The deck of a lifting robot is a shallow box. This part closes it below and carries its electronics. Positions are (along, across) in mm from the deck's middle.

- Two spars above, M5 threads at ±60, ±320, ±440 along, ±72.5 across.
- Carrying arms below, M8 screws at (±241, ±72.5) into the spars.
- Covers' lips below, screws M4: at (±485, ±149), (±514, ±40); rear edge (+149) at ±140, ±420; front edge (−149) at −420, −140, 120, 180, 265, 310, 400.
- Electrical units above, M4: across 122, along −211, −119, −104, 24, 184, 276. Cable clip: M4 at (25, 15).
- Scanner head, 42 in diameter, points down at (448, −112); its M3 screws lie 24 each way on the diagonal through (424, −136).
- A 4-screw belt clamp at (−406.5, 0), 25 × 25, is reached from below by hex key. A 3 mm lead passes at (405, 112).
- Outer covers: 1,090 × 360.
- It rides on the lift, so keep it light. Ten a year.

Much bolts to this floor from one side or the other, and most of it is light. A flat sheet with threads in it does the job without nuts or inserts. It is laser-cut from 4 mm 6061: five to six turns of an M4 thread fit in that thickness. It weighs 1,050 × 320 × 4 × 2.7 × 10⁻⁶ = 3.6 kg; steel would weigh nearly three times as much on the lift.

At 1,050 × 320 mm it ends 20 mm inside the outer covers all round, so their lips tuck under its edge. The arms' screws pass through 9 mm holes into the spars, which clamps the floor between the two and keeps bending out of it.

Four more 9 mm holes let a hex key reach the belt clamp. A 44 mm hole passes the scanner's head, and a 6 mm hole the lead. The threads are cut in a jig, and the sheet is anodised.

The part in FreeCAD (millimetres):

```python
"""Deck floor: x runs along and y across from the deck's middle; z counts up from the ground, with the lift down."""

import FreeCAD as App
import Part
from FreeCAD import Vector

SIDES = (-1, 1)
CLEAR = {3: 3.4, 4: 4.5, 5: 5.5, 6: 6.6, 8: 9, 10: 11, 12: 13.5}
WALL = 3
SCANNER_SCREW = 24
CHEEK_X, CHEEK_T = 231, 20
DECK_Z = 215
DECK_T = 2
LIP_SCREW_Y = 149
SIDE_SCREWS = {"rear": (-420, -140, 140, 420), "front": (-420, -140, 120), "nose": (310, 400), "pod": (180, 265)}
END_SCREWS = [(485, LIP_SCREW_Y), (514, 40)]
HOUSING_X = (-516, -385)


def drill(d, spots, z, depth):
    return [Part.makeCylinder(d / 2, depth, Vector(x, y, z)) for x, y in spots]


def corners(dx, dy, at=(0, 0)):
    return [(at[0] + i * dx, at[1] + j * dy) for i in SIDES for j in SIDES]


def scanner_screws(at):
    return [(at[0] + s * SCANNER_SCREW, at[1] + s * SCANNER_SCREW) for s in SIDES]


FLANGE_L = 12
UNIT = {"Computer": (125, 150, 55, 4), "Safety controller": (125, 68, 45, 6), "Network switch": (125, 36, 56, 4), "Converter": (125, 60, 38, 2), "Servo amplifier": (116, 75, 32, 2), "Fuse holder": (125, 30, 35, 4),
        "Braking resistor": (116, 35, 20, 2), "Contactor": (52, 50, 58, 2), "Return bar": (120, 22, 15, 4), "Deck terminal": (100, 24, 30, 4), "Deck distributor": (80, 50, 14, 3), "Deck switch": (80, 50, 14, 3)}
DECK_UNITS = {"Deck distributor": (-165, 122), "Deck switch": (230, 122)}


def unit_screws(name, at):
    reach = UNIT[name][0] / 2 + FLANGE_L / 2
    return [(at[0] + s * reach, at[1]) for s in SIDES]


FRAME = (1050, 320, 35)
FLOOR_T = 4
DECK_FLOOR_Z = DECK_Z + DECK_T
SPAR_Y = (65, 80)
SPAR_MID = sum(SPAR_Y) / 2
FLOOR_SCREW_X = (-440, -320, -60, 60, 320, 440)
ARM_SCREWS = corners(CHEEK_X + CHEEK_T / 2, SPAR_MID)
SLIDER_X = (-425, HOUSING_X[1] - WALL)
SLIDER_MID = sum(SLIDER_X) / 2
GRIP_SCREWS = corners(12.5, 12.5, (SLIDER_MID, 0))
FORK_CHAIN_Y = 23
CLIP_X = 25
CLIP_REACH = 8
DECK_SCANNER, DECK_AMPLIFIER = (448, -112), (-40, 122)
DECK_BAY_SCREWS = [s for name, at in (("Servo amplifier", DECK_AMPLIFIER), *DECK_UNITS.items()) for s in unit_screws(name, at)]
EDGE_LEAD = (405, 112)
LIP_SCREWS = [(x, (1 if which == "rear" else -1) * LIP_SCREW_Y) for which, xs in SIDE_SCREWS.items() for x in xs]
CORNER_SCREWS = [(i * x, j * y) for i in SIDES for j in SIDES for x, y in END_SCREWS]
FLOOR_SCREWS = [(x, j * SPAR_MID) for x in FLOOR_SCREW_X for j in SIDES]

z = DECK_FLOOR_Z
w, l, r = FRAME
p = Part.makeBox(w, l, FLOOR_T, Vector(-w / 2, -l / 2, z))
p = p.makeFillet(r, [e for e in p.Edges if e.BoundBox.ZLength > FLOOR_T / 2])

tapped = LIP_SCREWS + CORNER_SCREWS + DECK_BAY_SCREWS + [(CLIP_X, FORK_CHAIN_Y - CLIP_REACH)]
holes = []
for d, spots in ((CLEAR[8], ARM_SCREWS + GRIP_SCREWS), (CLEAR[5], FLOOR_SCREWS), (4, tapped), (CLEAR[3], scanner_screws(DECK_SCANNER)), (44, [DECK_SCANNER]), (6, [EDGE_LEAD])):
    holes += drill(d, spots, z, FLOOR_T)  # a hex key reaches the belt clamp's screws through the floor

result = p.cut(holes)
Part.show(result)
```
